A disposable cartridge hangs on the upright deck of our instrument. Pegs carry its top; at its foot two magnets should hold it against the deck, with about 10 N each. Design the post that carries one magnet.

The deck's front face is zero. The deck is 5 mm thick and has a 4.5 mm clearance hole on the post's axis, reached from behind. The cartridge's back lies at 33 mm. A steel disc, 16 mm across and 1 mm thick, is stuck to it, so the disc's face comes to rest at 32 mm. The magnet is a bought disc of 10 x 3 mm.

Users push the cartridge home with up to 40 N, several times a day, and all of it may land on one post. The brittle magnet must not take that blow. The deck is wiped with 70% ethanol. Quantity: 600 a year.

The magnet should pull and the post should take the knocks, so the magnet sits below the post's rim.

The post is turned from aluminium 6061-T6 and anodised. Aluminium isn't magnetic, so only magnet, air gap and disc set the pull. It is 32 mm long and meets the steel disc just where the cartridge should rest.

The pocket is 10.1 mm wide and 3.3 mm deep. A 3 mm magnet glued to its floor stays 0.3 mm behind the rim. That gap should leave about 10 N, an estimate to be tested.

With 14 mm outside, a flat ring 1.65 mm wide remains round the pocket. It has about 61 mm², so 40 N presses with less than 1 MPa. The 16 mm disc still covers the whole rim if the cartridge sits 1 mm to one side.

An M4 thread, 11 mm deep, takes a screw from behind the deck, so nothing shows in front.

The model, in CadQuery:

```python
"""Magnet post, drawn at the first of its two places in the instrument.

The deck's front face, the brief's zero, is at y = -75 here, and the post points forward along -y.
"""

import cadquery as cq

DECK_Y = -75
TRAY_Y = -108
MAGNETS, MAGNET, KEEPER, AIR_GAP = [(-225, 436), (194, 440)], (10, 3), (16, 1), 0.3  # each holds the tray's foot with 10 N

PEG_TAP = 11
POST_L = DECK_Y - TRAY_Y - KEEPER[1]
POCKET = (MAGNET[0] + 0.1, MAGNET[1] + AIR_GAP)

x, z = MAGNETS[0]

# A post, tapped M4 at its foot.
result = (
    cq.Workplane("XZ", origin=(x, DECK_Y, z))
    .circle(7)
    .extrude(POST_L)
    .faces("<Y or >Y")
    .edges()
    .chamfer(0.3)
    .faces(">Y")
    .workplane()
    .hole(4, PEG_TAP)
    .faces("<Y")
    .workplane()
    .hole(POCKET[0], POCKET[1])
)
```
